- The body of a fine-focus reduction gear. It turns with the left coarse knob, carries two gear arbors and rubs on a fixed collar as a friction brake.
- Datum: the collar's flat face, anodised aluminium, 46 mm across; distances run outward.
- On the axis: an output wheel, 20.6 mm across, from 0.4 to 3.6 mm; its pinion's end at 3.7 mm; a 6 mm tubular shaft that ends at 9.3 mm and must be held fast; a 2.8 mm fine shaft that turns and needs guiding beyond it.
- Arbors of 4.03 mm at 12.4 mm radius, at 0° and 120°. The first has teeth, 5.84 mm across, from 0.3 to 3.9 mm. Other gears start at 12.1 mm, among them a wheel of 20.6 mm on each arbor.
- The knob's three bosses, 6.6 mm across, stand at 12 mm on 18.5 mm radius, for M3 screws.
- Loads: 75 N against the collar, 320 N mm from the knob, 33 N at the first arbor's teeth.
- 2,000 a year; 5 to 40 °C, greased.

One piece has to be bearing, brake face and knob mount. Brass C360 lets steel arbors run directly in reamed holes and rubs well on the anodised collar, so no bushes are needed. It is turned, then drilled and tapped in a jig.

The disc is 46 mm across and 12 mm thick. A recess of 31.4 x 4 mm takes the output wheel and the arbor's teeth, which reach 15.3 mm from the axis. The ring left around it is the brake face: 75 N makes under 0.1 MPa there.

The 8 mm floor carries the arbors in 4.1 mm holes. With 33 N the average pressure is 33 / (4.03 x 8) = 1 MPa. The teeth mesh 6 mm from the hole's middle, so at the edge beside them it rises to about 1 x (1 + 6 x 6 / 8) = 5.5 MPa, which greased brass bears at a knob's slow speed.

The centre is stepped. A 5.97 mm bore grips the tube by 0.03 mm, and beyond it a 2 mm land of 2.83 mm guides the fine shaft.

The M3 threads lie at 60°, 180° and 300°, so the knob's bosses stand beside the wheels on the arbors.

The model, in CadQuery:

```python
"""Gear carrier. z points outward; the collar's face, the brief's datum, lies at z = 51."""

import cadquery as cq

MODULE = 0.4
SMALL_TEETH = 12
WHEEL_TEETH = 50
LAY_R = MODULE * (SMALL_TEETH + WHEEL_TEETH) / 2

HUB_Z = 63
JOURNAL_D, JOURNAL_Z = 2.83, 61  # the fine shaft runs in a reamed land beyond the tubular shaft's seat
BASE_Z = 51

result = (
    cq.Workplane("XY", origin=(0, 0, BASE_Z))
    .circle(46 / 2)
    .extrude(HUB_Z - BASE_Z)
    # journal, screw holes and lay shaft holes, all through
    .faces(">Z").workplane()
    .hole(JOURNAL_D)
    .faces(">Z").workplane()
    .polarArray(18.5, 60, 360, 3)
    .hole(3)
    .faces(">Z").workplane()
    .polarArray(LAY_R, 0, 120, 2)
    .hole(4.1)
    # tubular shaft's seat and recess, from the collar's side
    .faces("<Z").workplane()
    .hole(5.97, JOURNAL_Z - BASE_Z)
    .faces("<Z").workplane()
    .hole(31.4, 55 - BASE_Z)
)
```
